- Needed: 100,000 a year, for the left mop drive of a floor robot. The part closes the drive from above and carries motor and gear pins.
- Datum: the mop's axis, at the motor's mounting face; x to the robot's left, y forward, z down (mm).
- Motor: stands above, at (42, -14); boss 6.2, two M2 screws 17 apart.
- Gear clusters: 31.7 across, on 2 mm pins at (25.4, -24.4) and (6.4, -19.6). Large wheels at z 2 to 5.5 and 5.9 to 9.4.
- Output gear: 33.8 across, z 9.8 to 13.3. Its hub face is 13.6 across. The spindle's head, 8 across, moves above it, up to z 4.7.
- The mop's spring pushes the output gear up with at most 3.3 N.
- Cover: on z 13.6, 2.2 mm screws at (-20.4, 0), (-4.7, -35.5), (54.9, -9.3).
- Torque: 0.3 Nm, peak 0.5. Damp air; gears greased for life with a PAO grease that is safe on ABS.

Motor and both gear pins need true centres, so they share one injection moulded ABS part: a tub 13.6 mm deep with 1.6 mm walls, open downward and parted at its rim. The outline follows the gears, with 0.8 mm beside their teeth at the rim and a little less at the drafted floor.

The pins press into 1.98 mm holes. Bosses thicken the floor on both sides of it and end 0.15 mm short of the gears, so the gears can't rub on the floor.

The pad's spring pushes the output gear toward the floor. Three studs stop it after 0.2 mm. They stand at 5.7 mm radius, between the spindle's head, which needs 4 mm, and the edge of the hub at 6.8 mm. Their tips, 2.4 mm across, reach 0.1 mm past that edge, which does no harm. All three are on the side away from the second cluster, because its wheel sweeps to 4.8 mm from the mop's axis.

The cover's screws bite into bosses along the wall, with 1.75 mm pilot holes.

The model, in build123d:

```python
"""Left mop case."""

import functools
import math
from build123d import *

DRAFT = 0.6  # degrees, on the second pin's inner boss, the studs and the pilot holes; the tub's walls have 1
THIN_FILLET = 0.6
PILOT_S = 1.75
BOSS_S = 4.8
MODULE = 0.7
PINION = 12
CLUSTER = 44
FINAL = 47
CASE_T = 1.6
CASE_H = 13.6
LEVELS = (2, 5.9, 9.8)  # the three planes of mesh
SCREW_SPAN = 17  # between a small motor's screws


def step(start, angle, r):
    return start[0] + r * math.cos(math.radians(angle)), start[1] + r * math.sin(math.radians(angle))


def bearing_of(a, b):
    return math.degrees(math.atan2(b[1] - a[1], b[0] - a[0]))


def crossing(a, ra, b, rb):
    """The point ra from a and rb from b, left of the way from a to b."""
    d = math.dist(a, b)
    return step(a, bearing_of(a, b) + math.degrees(math.acos((ra * ra + d * d - rb * rb) / (2 * ra * d))), ra)


def hull(*circles):
    """The outline of a belt drawn tight round circles (centre, radius)."""
    reach = lambda c, a: c[0][0] * math.cos(math.radians(a)) + c[0][1] * math.sin(math.radians(a)) + c[1]
    touched = [max(circles, key=lambda c: reach(c, k + 0.01)) for k in range(360)]
    ring = [c for c, before in zip(touched, [touched[-1], *touched]) if c is not before]
    runs = [bearing_of(a[0], b[0]) - math.degrees(math.acos((a[1] - b[1]) / math.dist(a[0], b[0]))) for a, b in zip(ring, [*ring[1:], ring[0]])]
    edges = []
    for k, (centre, r) in enumerate(ring):
        start, end, (onward, onward_r) = runs[k - 1], runs[k], ring[(k + 1) % len(ring)]
        edges.append(Edge.make_three_point_arc(*[step(centre, a, r) for a in (start, start + (end - start) % 360 / 2, end)]))
        edges.append(Edge.make_line(step(centre, end, r), step(onward, end, onward_r)))
    return Face(Wire(edges))


def merged(*faces):
    return faces[0].fuse(*faces[1:]).clean().faces()[0]


def prism(face, z0, z1, draft=DRAFT):
    """The outline as it is at z0, drawn to z1 and narrowing by the draft."""
    solid = Solid.extrude(face.moved(Location((0, 0, z0))), (0, 0, z1 - z0))
    if not draft:
        return solid
    sides = [f for f in solid.faces() if abs(f.normal_at().Z) < 0.5]
    return solid.draft(sides, Plane((0, 0, z0), z_dir=(0, 0, math.copysign(1, z1 - z0))), draft)


def rod(at, d, z0, z1, draft=DRAFT):
    """A round boss or hole, d across at z0."""
    base, length = Plane((*at, z0), x_dir=(0.6, 0.8, 0), z_dir=(0, 0, math.copysign(1, z1 - z0))), abs(z1 - z0)
    return Solid.make_cone(d / 2, d / 2 - length * math.tan(math.radians(draft)), length, base) if draft else Solid.make_cylinder(d / 2, length, base)


def pin(at, d, z0, z1):
    return rod(at, d, z0, z1, 0)


def face_at(solid, z):
    return min(solid.faces().filter_by(Axis.Z), key=lambda f: abs(f.center().Z - z))


def blunt(solid, z, r):
    """The solid, rounded at its end at that height: a hood, or the room in a tub."""
    return solid.fillet(r, face_at(solid, z).edges())


def solids_of(shapes):
    return [solid for shape in shapes for solid in shape.solids()]


def join(*shapes):
    add(solids_of(shapes))


def cut(*shapes):
    add(solids_of(shapes), mode=Mode.SUBTRACT)


def train(motor, second_angle, final, bulge):
    """Axes of a three-stage train: motor, first cluster, second cluster, output."""
    apart = MODULE * (PINION + CLUSTER) / 2
    second = step((0, 0), second_angle, MODULE * (PINION + final) / 2)
    first = crossing(second, apart, motor, apart) if bulge > 0 else crossing(motor, apart, second, apart)
    return motor, first, second, (0, 0)


MOP_TRAIN = train((42, -14), -72, FINAL, -1)
MOP_LUGS = [step((0, 0), 180, 20.4), step(MOP_TRAIN[2], -125, 19.4), step(MOP_TRAIN[0], 20, 13.7)]


def case_outline(axes, final, inset=0):
    motor, first, second, output = ((p, r - inset) for p, r in zip(axes, (12.6, 18.3, 18.3, MODULE * final / 2 + 2.9)))
    return merged(hull(motor, first), hull(first, second), hull(second, output))


def motor_screws(motor, first, span=SCREW_SPAN):
    return [step(motor, bearing_of(motor, first) + a, span / 2) for a in (-90, 90)]


def gear_case(outline, axes, lugs):
    """The tub that carries the motor, with the seats of both clusters' pins."""
    motor, first, second, _ = axes
    join(prism(outline(0), CASE_H, 0, 1), *[rod(p, BOSS_S, CASE_H, 0, 1) for p in lugs if not outline(CASE_T).is_inside((*p, 0))], pin(first, 5, -1.4, 0), pin(second, 5, -1.4, 0))
    cut(blunt(prism(outline(CASE_T), CASE_H, CASE_T, 1), CASE_T, THIN_FILLET))
    join(pin(first, 5, CASE_T, LEVELS[0] - 0.15), rod(second, 5, CASE_T, LEVELS[1] - 0.15), *[rod(p, BOSS_S - 0.4, CASE_T, CASE_H) for p in lugs if outline(CASE_T).is_inside((*p, 0))])
    cut(pin(first, 1.98, -0.4, 6), pin(second, 1.98, -0.4, 6), pin(motor, 6.3, -1, 3), *[pin(p, 2.2, -1, 3) for p in motor_screws(motor, first)], *[rod(p, PILOT_S, CASE_H, CASE_T) for p in lugs])


with BuildPart() as case:
    gear_case(functools.partial(case_outline, MOP_TRAIN, FINAL), MOP_TRAIN, MOP_LUGS)
    join(*[rod(step((0, 0), bearing_of((0, 0), MOP_TRAIN[2]) + a, 5.7), 2.6, CASE_T, LEVELS[2] - 0.2) for a in (100, 180, 260)])  # take the pad's thrust off the output wheel

result = case.part
```
